This is the left side cover of a rail-mounted 230 V breaker, holding the line pole's parts against a middle frame. Measure height h from the rail's middle, depth d from the rail's front face and x from the breaker's middle plane. The seam is at x 8.9 and the outer face at 17.8, but along the back the frame reaches to 11.2. Six 2 mm rivets at (h, d) ±33.6, 5.5; 14.1, 3.4; 25.9, 40.9; -27.4, 39.4 and -18.8, 58.5 bear at x 16; the first two have 3.9 mm frame spigots, 1.5 high. A 2 mm shaft at 8, 46.5 ends at x 17, and a 4.4 mm handle hub turns at -8.5, 57.3. Clamp cages 13 mm wide sit at h ±33.1, centred on the seam. A live arc runner passes 2.45 mm in front of the rail; keep a 6 mm surface path. Arc gas reaches 0.5 bar; 300,000 a year.

The cover needs many small supports, must insulate beside an arc, and is made in large numbers, so I mould it in flame-retardant PA6. The mould parts at the seam. Each terminal mouth and screw hole is half in this piece and half across the seam, so they need no slides. The back at h 11.4 to 15.2 has only a relief 0.6 mm deep, which runs from x 15 out through the outer face and so leaves the mould freely. A pocket 1.6 mm deep at x 13.2 to 15.6 can't be moulded this way: with 2 mm of wall between it and the back seam, and only its top 0.6 mm open toward the outer face, it would lock the cover in the mould. No part needs one, so the back is solid there.

The side and end walls are 1.4 mm. Fingers and ledges rise from the side wall to hold the pole's parts, and the deep ones are drafted. Rivet seats are sunk to x 16 on posts that reach at least the seam. Two 4.1 mm sockets take the spigots, and a 5.8 mm boss with a blind 2.1 mm bore carries the shaft, so its end stays covered.

The back seam lies under the live runner. A lip 1.05 mm thick runs inside it to x 4, which is 7.2 mm past the seam. With the 1.4 mm wall, the surface path round the lip's inner edge to the rail is at least 8.6 mm.

The model, in build123d:

```python
"""Left shell. X is h, Y is d and Z is minus x."""

from math import cos, radians, sin
from build123d import *

LINE, NEUTRAL = -1, 1
DRAFT, PLAY, CUT = 0.6, 0.1, Mode.SUBTRACT
HALF_W, POLE, END, SHOULDER, NOSE, BACK, CHIN = 17.8, 8.9, 41, 44, 22.5, -5.5, 61.5
WALL = 1.4
CAP_WALL = 1.2
CAP_SKIN = 0.6
FLOOR, INSIDE = HALF_W - WALL, END - WALL
RAIL, RAIL_SLOT, HOOK = 17.7, 1.2, 15.6  # foot for the IEC 60715 TH35 rail
RIVETS = [(33.6, 5.5), (-33.6, 5.5), (14.1, 3.4), (25.9, 40.9), (-27.4, 39.4), (-18.8, 58.5)]
SPIGOTS, SLEEVED = RIVETS[:2], RIVETS[3:5]  # sleeves carry the seam away from the live screws
RIVET_D = 2
RIVET_SEAT = 16
BUTTON_H = 16.7
BUTTON_SEAT = 59.8
BUTTON_TRAVEL = 1.6
BUTTON_STOP, BUTTON_STEM = BUTTON_SEAT - 0.9 - BUTTON_TRAVEL, (11.3, 13.3)
VENTS = {NEUTRAL: [(h - 0.4, -6, h + 0.4, -3) for h in (25.1, 26.9)],
         LINE: [(-42, d, -39, d + 1.4) for d in (1, 3.3, 5.6)]}  # arc vents underneath
CLIP_V = -25.9
CLIP_WING = -19.5
CLIP_TRAVEL = 3
PIVOT = (-8.5, 57.3)
OFF = 133
HUMP_R = 7.4
HUB_D = 4.4
STEM = 1.8
CROWN = 63
SCREW_H = 33.1
PLATE_D = 21
PLATE_T = 1.5
PLATE_W = 8.2
PLATE_END = 38.8
MOUTH = 7.2
CAGE_T = 2
CAGE_W = 13
SHAFT = (8, 46.5)
SHAFT_L = 34
BORE = 2.1
SLEEVE_D = 4
BOSS_D = 5.8
LEVER_X = (11.6, 14)
FIXED_X = (1.5, 12.5)
YOKE_W = 9.6
YOKE_D = (33.5, 45.6)
SET_SCREW_D = 1.6
NUT_H = 25.9
ANCHOR_H = 27
PULL_HOOK = (9, 34.3)
ARC_W = 10
CHEEK_T = 0.8
LINER = 1.05  # a lip of the left shell lines the seam under the runner: 9 mm of creepage to the rail
RING_X = (4.2, 11.6)
RELAY_X = (5.7, 16.2)
BOARD_X = 3
BOARD_T = 1
PAWL_X = (13, 14.4)


def polar(r, angle, about=(0, 0)):
    return about[0] + r * cos(radians(angle)), about[1] + r * sin(radians(angle))


PLATE_FACE = PLATE_D + PLATE_T
CAGE_FLOOR = PLATE_D - MOUTH - CAGE_T / 2
WALLS = {LINE: [(-15, 45.7, -4, 46.9), (-0.4, 42.2, 1.6, 43.2), (0.4, 40.4, 1.6, 43),  # yoke, pole core
                (NUT_H - 1, SET_SCREW_D - 3.8, NUT_H + 3.2, SET_SCREW_D + 3.8)],  # calibration nut
         NEUTRAL: [(-20, 35.05, -10, 36), (-18, 46.4, -15, 47.3), (4.6, 1, 5.8, 25)]}  # relay; arc wall before ring and board
FINGERS = {LINE: [((-20.9, 35, -19.5, 41.5), 5), ((-18.5, 32.1, -15.4, YOKE_D[0]), 4),  # solenoid
                  ((-10, 26.5, 0.9, 27.9), 3), ((0.2, 27.5, 2.3, 29.3), 3),  # fixed contact
                  ((-18.7, 9, -17.3, 25.6), 1), ((-18, 24, -13.3, 25.3), 1)],  # gas baffle
           NEUTRAL: [((-17, 16, -12, 17.4), 4), ((-2, 26.5, 1.7, 27.9), 3), ((1, 27.5, 3.1, 29.3), 3), ((-2, 23.9, 2, 25.3), 8),  # ring, fixed contact
                     *[((h, d, h + 3, d + 1.4), BOARD_X + BOARD_T + PLAY) for h, d in ((-23, 8.3), (-1.5, 13.2))],  # board
                     ((4.6, 24, 5.8, 26), POLE), ((4.6, 25, 5.8, 26.9), 1), ((3.6, 26, 5.8, 35), FIXED_X[1] + PLAY),  # the arc wall's end
                     ((BUTTON_H - 0.7, 52, BUTTON_H + 0.7, BUTTON_STOP), BUTTON_STEM[1] + 0.15)]}  # guide for the button's stem
CHUTE_X, CAGE_X = (POLE - ARC_W / 2 - CHEEK_T, POLE + ARC_W / 2 + CHEEK_T), (POLE - CAGE_W / 2 - PLAY, POLE + CAGE_W / 2 + PLAY)
LEDGES = {LINE: [((-13, 44.6, -6, 46), (POLE - YOKE_W / 2, POLE + YOKE_W / 2)), ((-8, 25.4, -3, 27), FIXED_X),
                 *[((13, PULL_HOOK[1] + d - 0.6, 26.5, PULL_HOOK[1] + d + 0.6), (3.8, 14.5)) for d in (-1.2, 1.2)],  # pull link's groove
                 ((23.6, 12.3, ANCHOR_H - 0.72, 19), (POLE - 2.2, POLE + 2.2)), ((20, 12.3, 25, 14.7), (POLE - 4, POLE + 4)),  # the bracket's groove
                 *[((h, 1, h + 1.2, 21.8), CHUTE_X) for h in (-10.5, 1)], ((-13.3, 5, -12.1, 21.8), (POLE - ARC_W / 2, POLE + ARC_W / 2))],
          NEUTRAL: [((-15, 17, -13.8, 19), RING_X), ((-15, 33.5, -13.8, 35.5), RING_X), ((3.3, 27, 5, 32), FIXED_X),
                    *[((h, 35.5, h + 1.2, 45), RELAY_X) for h in (-18.5, -7.5)]]}


def figure(*corners):
    """A polygon; a third number rounds that corner."""
    with BuildSketch() as sketch:
        Polygon(*[c[:2] for c in corners], align=None)
        for c in corners:
            if c[2:]:
                fillet(sketch.vertices().sort_by_distance((*c[:2], 0))[0], c[2])
    return sketch.sketch


def box(h0, d0, h1, d1, *radius):
    return figure((h0, d0, *radius), (h1, d0, *radius), (h1, d1, *radius), (h0, d1, *radius))


def discs(diameter, *centres):
    with BuildSketch() as sketch:
        with Locations(*centres or [(0, 0)]):
            Circle(diameter / 2)
    return sketch.sketch


def both_ends(sketch):
    with BuildSketch() as pair:
        add(sketch)
        mirror(about=Plane.YZ)
    return pair.sketch


def pad(sketch, z0, z1, mode=Mode.ADD, plane=Plane.XY):
    """Extrudes a moulded feature from z0 to z1; a deep one narrows by the draft."""
    base, bodies = Plane((0, 0, z0), z_dir=(0, 0, z1 - z0)), []
    for face in sketch.faces():
        body = Solid.extrude(face.moved(Pos(0, 0, z0)), (0, 0, z1 - z0))
        flanks = [f for f in body.faces() if abs(f.normal_at().Z) < 0.5]
        bodies.append(plane.location * (body.draft(flanks, base, DRAFT) if abs(z1 - z0) > 3.01 else body))
    add(bodies, mode=mode)


def lead_in(diameter, size, z, way, *centres):
    """Chamfers the mouths of holes that open along way."""
    cone = turned([(0, 0), (0, -size - PLAY), (diameter / 2 - PLAY, -size - PLAY), (diameter / 2 + size, 0)])
    add([Plane((*centre, z), z_dir=(0, 0, way)) * cone for centre in centres], mode=CUT)


def turned(section):
    with BuildPart() as part:
        with BuildSketch(Plane.XZ):
            add(figure(*section))
        revolve(axis=Axis.Z)
    return part.part


def brow(inset):
    """The nose above the handles, with its bowed face."""
    top, edge = (NOSE - 0.25 - inset, 60.7 - inset), (0.8 + inset / 3, 63.3 - inset)
    with BuildSketch() as sketch:
        with BuildLine():
            ThreePointArc(top, (11.5, 62.5 - inset), edge)
            Polyline(edge, polar(6, 215, edge), (PIVOT[0], 40), (NOSE - inset, 40), top)
        make_face()
        fillet(sketch.vertices().sort_by_distance((*top, 0))[0], 1.6 - inset)
    return sketch.sketch


def case_outline():
    return figure((-END, BACK, 0.6), (-21, BACK, 2), (-RAIL, -2.8, 2), (-RAIL, 0), (RAIL, 0), (RAIL, -RAIL_SLOT), (HOOK, -1.5), (HOOK, -4, 0.5),
                  (26.6, BACK), (31.5, BACK), (END, -4.2, 0.6), (END, SHOULDER, 0.6), (NOSE - CAP_WALL - 0.3, SHOULDER), (0, 59), (-8, CHIN),
                  (-NOSE, CHIN, 1), (-NOSE, SHOULDER), (-END, SHOULDER, 0.6))


def chamber(side):
    """The room of one pole, less its walls. Its lip under the handles stops them at off."""
    lip = PIVOT[0] + ((CHIN - PIVOT[1]) * cos(radians(OFF)) - STEM) / sin(radians(OFF))
    room = figure((-INSIDE, 0.4), (-RAIL - WALL, 0.4), (-RAIL - WALL, WALL), (RAIL + WALL, WALL), (RAIL + WALL, -3.1), (26.7, BACK + WALL),
                  (31.4, BACK + WALL), (INSIDE, -3), (INSIDE, SHOULDER - WALL), (NOSE + PLAY, SHOULDER - WALL), (NOSE + PLAY, 70), (lip, 70), (lip, CHIN),
                  (lip - 0.9, CHIN - 1.2), (WALL - NOSE, CHIN - 1.2), (WALL - NOSE, SHOULDER - WALL), (-INSIDE, SHOULDER - WALL))
    terminal = box(27.8, 9.9, END, SHOULDER) - box(28.8, CAGE_FLOOR - CAGE_T / 2, 37.4, 41.4) - box(37, 26, INSIDE, 29.5) - box(37, 30.7, INSIDE, 36)
    terminal -= box(30.85, 10.95, 37.4, 12)  # for the shutter
    return room - both_ends(terminal) - discs(4.4, *RIVETS) - discs(5.8, *SPIGOTS) - box(-22, 57.2, -18.8, 61) - both_ends(box(26, 40, 28, 43)) - [box(*wall) for wall in WALLS[side]]


def hollow(side, floor):
    """Cuts half a pole's room, and the openings that its seam splits, from the seam to a floor."""
    seam, way = side * POLE, side if floor > POLE else -side
    pad(chamber(side), seam, side * floor, CUT)
    inlet = box(27, PLATE_D - PLAY, 29.5, 24.2)
    if side == LINE:  # the wall fits the bracket's bend
        inlet = figure((27, 17.4), (28.3, 20.45), (29.5, PLATE_D), (29.5, PLATE_FACE + PLAY), (27, PLATE_FACE + PLAY))
    notches = [(both_ends(box(37, PLATE_D - PLAY, PLATE_END + PLAY, PLATE_FACE + PLAY)) + box(-29.5, PLATE_D - PLAY, -27, 24.2) + inlet, PLATE_W / 2 + PLAY),
               (both_ends(box(36.2, 9, 37.4, 11.5)), 4.2), (both_ends(box(37, PLATE_D - MOUTH, 42, PLATE_D + PLAY)), MOUTH / 2), *[(box(*vent), 2.9) for vent in VENTS[side]],
               (both_ends(box(END - 0.6, 31.8, 42, 35.3)), 6.8),
               (box(-42, -6, -17, -1), 1.9), (box(-32.6, -6, -17, -1), 5.2), (box(-42, -3.4, -30, -1), 4.4),  # rail clip's channel
               (box(CLIP_WING - CLIP_TRAVEL - 0.07, -3.4, -17, -1), 6.4), (box(-INSIDE, -3.4, -23.6, -1), 7.4)]
    if side == LINE:
        notches.append((box(NUT_H - PLAY, SET_SCREW_D - 2.6, NUT_H + 2.1, SET_SCREW_D + 2.6), 3))
    for sketch, depth in notches:
        pad(sketch, seam, seam + way * depth, CUT)
    ramps = figure((-3.2, -5.1), (0, -6.5), (2.5, -5.1), (2.5, 5.1), (0, 6.5), (-3.2, 5.1))  # for the clip's spring arms
    extrude(Pos(CLIP_V, -3, seam) * (Plane.XZ * ramps), 3, mode=CUT)
    screw_way = turned([(0, 35), (3.55, 35), (3.55, 41.3), (2.8, 41.3), (2.8, 42.3), (3.35, 42.3),  # a step takes the head's thrust
                        (3.35, SHOULDER - 0.3), (3.65, SHOULDER), (0, SHOULDER)])
    for end in (1, -1):
        add(Pos(end * SCREW_H, 0, seam) * Rot(-90, 0, 0) * screw_way, mode=CUT)
        extrude(Plane((end * END, PLATE_D - MOUTH / 2, seam), z_dir=(-end, 0, 0)) * box(-5, -5, 5, 5), 1.7, taper=45, mode=CUT)  # wire funnel
    if side == LINE:  # way for the calibration screw and its key
        extrude(Plane.YZ.offset(24) * discs(2.7, (SET_SCREW_D, seam)), 7, mode=CUT)
        extrude(Plane.YZ.offset(30) * discs(1.8, (SET_SCREW_D, seam)), 12, mode=CUT)


def ledges(side):
    guides = both_ends(box(28.5, 10.5, 30.8, 34) + box(35.4, 10.5, 37.7, 25.9))  # they take the screwdriver's torque from the cages
    return [(box(*place), layer) for place, layer in LEDGES[side]] + [(guides, CAGE_X)]


def shell_blank(side):
    """A shell's outside."""
    face = side * HALF_W
    with BuildPart() as part:
        cheek = discs(2 * HUMP_R, PIVOT) & box(-20, 50, 0, CROWN)
        pad(case_outline() + brow(CAP_SKIN) + cheek - discs(1.2, (PIVOT[0], CROWN)), side * POLE, face)
        pad(discs(4.1, *RIVETS), face, side * RIVET_SEAT, CUT)
        pad(both_ends(box(39, 37, 42, 41.2)), face, face - side * 4.4, CUT)  # corner notches
        pad(both_ends(box(12, 11.6, 34.4, 25.7)) + box(-36, 8.2, 36, 9.4), face, face - side * 0.2, CUT)  # label fields
        if side == LINE:
            pad(box(11.4, -1, 15.2, 0.6), face, -15, CUT)
        for end in (1, -1):
            extrude(Plane((end * END, 19.6, face), x_dir=(1, 0, 0), z_dir=(0, 0, -side)) * box(-4.6, -10.2, 4.6, 10.2), 0.6, taper=50, mode=CUT)
            ramp = figure((32, face), (32, face - side * 0.7), (36.5, face))  # catch for a terminal cover
            extrude(Plane.YZ.offset(end * 28.5) * ramp, 13, dir=(end, 0, 0), mode=CUT)
    return part.part


def shell(side):
    floor, face = side * FLOOR, side * HALF_W
    with BuildPart() as part:
        add(shell_blank(side))
        screen = discs(4.2, *SLEEVED) + box(-28.8, 12, -27.8, 39) - box(-30, PLATE_D - PLAY, -27, 24.2)
        pad(screen, side * POLE, side * CAGE_X[0])
        hollow(side, FLOOR)
        for place, reach in FINGERS[side]:
            pad(box(*place), floor, side * reach)
        for sketch, (_, outer) in ledges(side):
            pad(sketch, floor, side * (outer + PLAY))
        pad(discs(5.6, *RIVETS), floor, side * (RIVET_SEAT - 1))
        pad(discs(4.1, *RIVETS), face, side * RIVET_SEAT, CUT)
        pad(discs(RIVET_D + 0.45, *RIVETS), side * CAGE_X[0], face, CUT)
        pad(discs(4.1, *SPIGOTS), side * POLE, side * (POLE + 1.8), CUT)
        pad(discs(HUB_D + 0.2, PIVOT), floor, face, CUT)
        lead_in(4.1, 0.25, face, side, *RIVETS)
        top, boss = (-LEVER_X[1] - 0.2, BOSS_D) if side == LINE else (PAWL_X[1] + PLAY, SLEEVE_D)
        pad(discs(boss, SHAFT), floor, top)
        pad(discs(BORE, SHAFT), top, side * (SHAFT_L / 2 + PLAY), CUT)
        lead_in(BORE, 0.3, top, -side, SHAFT)
    return part.part


LAP_X = 11.2


def back_lap(play=0):
    """Along the back the frame reaches further to the left."""
    return box(-17, -6, 19.3, WALL + play) + box(19, -6, 36.3, -3 + play)


hook, arc = RAIL + WALL, Edge.make_three_point_arc(*[polar(10.9, a, SHAFT) for a in (-11, 2, 15)])
liner = box(-16.5, 1, hook + LINER, WALL + LINER) + box(hook - 0.4, -2.6, hook + LINER, WALL)
with BuildPart() as part:
    add(shell(LINE))
    for width, depth, taper in ((3.2, WALL, 0), (3.7, 0.3, 45)):  # accessories reach the trip lever here
        with BuildSketch(Plane.XY.offset(-HALF_W)):
            SlotArc(arc, width)
        extrude(amount=depth, taper=taper, mode=CUT)
    pad(back_lap(PLAY), -POLE, -LAP_X, CUT)
    pad(liner + box(hook - 0.4, -3.6, hook + LINER, 0) - discs(4.2, *RIVETS), -FLOOR, -LAP_X)
    pad(liner - box(-17, -6, hook, WALL) - box(11.6, 0, 16.6, 3), -FLOOR, -4)

result = part.part
```
